- Two of these, face to face, clamp a round housing and the vehicle's frame plates together. Floats or ballast hang on them too.
- Datum: the housing's axis, which lies in the mid-plane of the frame plates.
- Housing: Ø114.3, wrapped in a rubber strip 16 mm wide and 1.5 mm thick, to be squeezed by about 0.35 mm.
- Frame plates: 2 mm thick, from 63 mm outward on both sides, with a plain Ø4.5 hole for an M4 screw at 72 mm.
- Floats and ballast: M4 screws along the housing, 52 mm to each side and 45 mm above the axis, from front or back.
- Load: half of a 5 kg housing, at three times its weight when set down hard: 75 N.
- Wet, fresh or salt, 0 to 40 °C. 160 a year.

One shape has to serve above and below the frame. Each foot therefore differs: one has a Ø4.5 clearance hole, the other a Ø5 hole for a melted-in insert. Turn a second saddle over, and each screw finds an insert opposite.

The bore's radius is 57.15 + 1.5 − 0.35 = 58.3, which sets the rubber's squeeze once the feet meet the plates. The arch is 5.7 mm thick and 16 mm wide, as wide as the strip.

The feet are 12 mm high. At the screw, the hole leaves 11 of their 16 mm. With 75 N shared by two feet, and 11 mm from the arch to the screw, the bending stress there is 37.5 × 11 / (11 × 12² / 6) = 1.6 MPa.

The squeezed rubber loads the feet far more. If it didn't give at all, the arch would have to stretch by 0.35 mm on its mean radius of 61 mm. With 1700 MPa for the modulus of PA12, that takes 1700 × 0.35 / 61 × 5.7 × 16 = 890 N at each foot, which adds 890 × 11 / (11 × 12² / 6) = 37 MPa. Together that is 39 MPa at most. Printed PA12 breaks at about 48 MPa, so the feet hold, but with little to spare, and some of the squeeze is lost as the nylon creeps. PA12 doesn't corrode against the aluminium.

Two round bosses of radius 7 take the float screws. Their holes run right through, so an insert fits at either face.

Powder printing needs no mould, and the profile is built up along the housing's axis.

CAD program (CadQuery, mm):

```python
"""Saddle. Two of them clamp a tube and the side frames between their feet."""

import cadquery as cq

PLATE = 2  # thickness of the frame plates
RIM = PLATE / 2
TUBE_R = 57.15
SADDLE_WIDTH = 16
SADDLE_R = 64
SADDLE_FOOT = (79, 13)
SADDLE_SCREW_Y = 72
LINER = 1.5
LINER_SQUEEZE = 0.35
FLOAT_AT = (52, 45)
CLEARANCE = {2: 2.4, 2.5: 2.9, 3: 3.4, 4: 4.5, 5: 5.5}

reach, height = SADDLE_FOOT
floats = [FLOAT_AT, (-FLOAT_AT[0], FLOAT_AT[1])]
profile = cq.Workplane("YZ")
below = (
    cq.Workplane("XY", origin=(0, 0, RIM))
    .rect(2 * SADDLE_WIDTH, 3 * reach)
    .extrude(-2 * SADDLE_R)
)

saddle = (
    profile.circle(SADDLE_R)
    .extrude(SADDLE_WIDTH / 2, both=True)
    .union(profile.rect(2 * reach, 2 * height).extrude(SADDLE_WIDTH / 2, both=True))
    .union(profile.pushPoints(floats).circle(7).extrude(SADDLE_WIDTH / 2, both=True))
    .cut(profile.pushPoints(floats).circle(2.5).extrude(SADDLE_WIDTH, both=True))
    .cut(profile.circle(TUBE_R + LINER - LINER_SQUEEZE).extrude(SADDLE_WIDTH, both=True))
    .cut(below)
)
for y, d in ((SADDLE_SCREW_Y, CLEARANCE[4]), (-SADDLE_SCREW_Y, 5)):
    screw = cq.Workplane("XY", origin=(0, y, height)).circle(d / 2).extrude(-height)
    saddle = saddle.cut(screw)

result = saddle
```
